The small end rollers of a food conveyor turn on sealed ball bearings, with a rubber V-ring outside each bearing to keep hose water away. The V-ring stands still and needs a turning face to run on.

Going inward from the V-ring's back:
- The V-ring sits on a fixed 22 mm seat. Its lip, 32 mm across, wants a smooth flat face from 24 to 34 mm in diameter, 6 mm away.
- The roller's tube ends at 8 mm. It is 32 mm outside, with a 27.99 mm bore.
- The bearing, 28 mm outside, lies in that bore from 13 mm on. Its outer ring turns with the roller and must not be loaded endways.
- About 180 rpm, daily hosing.
- Needed: 40 a year.

The face has to be wider than the tube, so it can't be cut on the tube's own end. A small flanged ring solves that. Its flange is 35 mm across and 2 mm thick, which fills the space between the lip's running plane and the tube's end exactly.

A spigot of 28.04 mm presses into the tube's bore with 0.05 mm of interference. It turns with the roller and needs no screw or glue. It is 4.8 mm long in 5 mm of free bore, so 0.2 mm stays open and the press never loads the bearing. A 0.5 mm chamfer starts it straight.

The 23 mm hole passes the fixed 22 mm seat with 0.5 mm all round, and leaves the lip its full face. I turn the ring from 304 bar, part it off, then finish and polish the face, since a rough one would wear the rubber.

The part in FreeCAD (millimetres):

```python
"""Roller cap. Pressed into the roller in front of the bearing; the V-ring's lip runs on its polished face, z = 0."""

import FreeCAD as App
import Part
from FreeCAD import Vector

NOSE_ROLLER_Y = 173
NOSE_SEAT_Y = 161
BEARING = (15, 28, 7)
BEARING_SEAT = BEARING[1] - 0.01  # M7, for an outer ring that turns
FACE_D, FACE_BORE, FACE_T, FACE_PRESS, FACE_GAP = 35, 23, 2, 0.05, 0.2  # V-ring VA 22 wants a flat face from 24 to 34 across, 6 from its back


def half_section(points):
    """The half section (radius, z) of a turned piece; a point's third number chamfers that corner."""
    corners = []
    for before, p, after in zip(points[-1:] + points, points, points[1:] + points[:1]):
        here = Vector(p[0], 0, p[1])
        if len(p) > 2:
            corners += [here + (Vector(q[0], 0, q[1]) - here).normalize() * p[2] for q in (before, after)]
        else:
            corners.append(here)
    return Part.Face(Part.makePolygon(corners + corners[:1]))


FACE_SPIGOT = NOSE_ROLLER_Y - NOSE_SEAT_Y - BEARING[2] - FACE_GAP

spigot, end = (BEARING_SEAT + FACE_PRESS) / 2, FACE_T + FACE_SPIGOT
section = half_section([(FACE_BORE / 2, 0), (FACE_D / 2, 0, 0.3), (FACE_D / 2, FACE_T, 0.3), (spigot, FACE_T), (spigot, end, 0.5), (FACE_BORE / 2, end)])

result = section.revolve(Vector(0, 0, 0), Vector(0, 0, 1), 360)
Part.show(result)
```
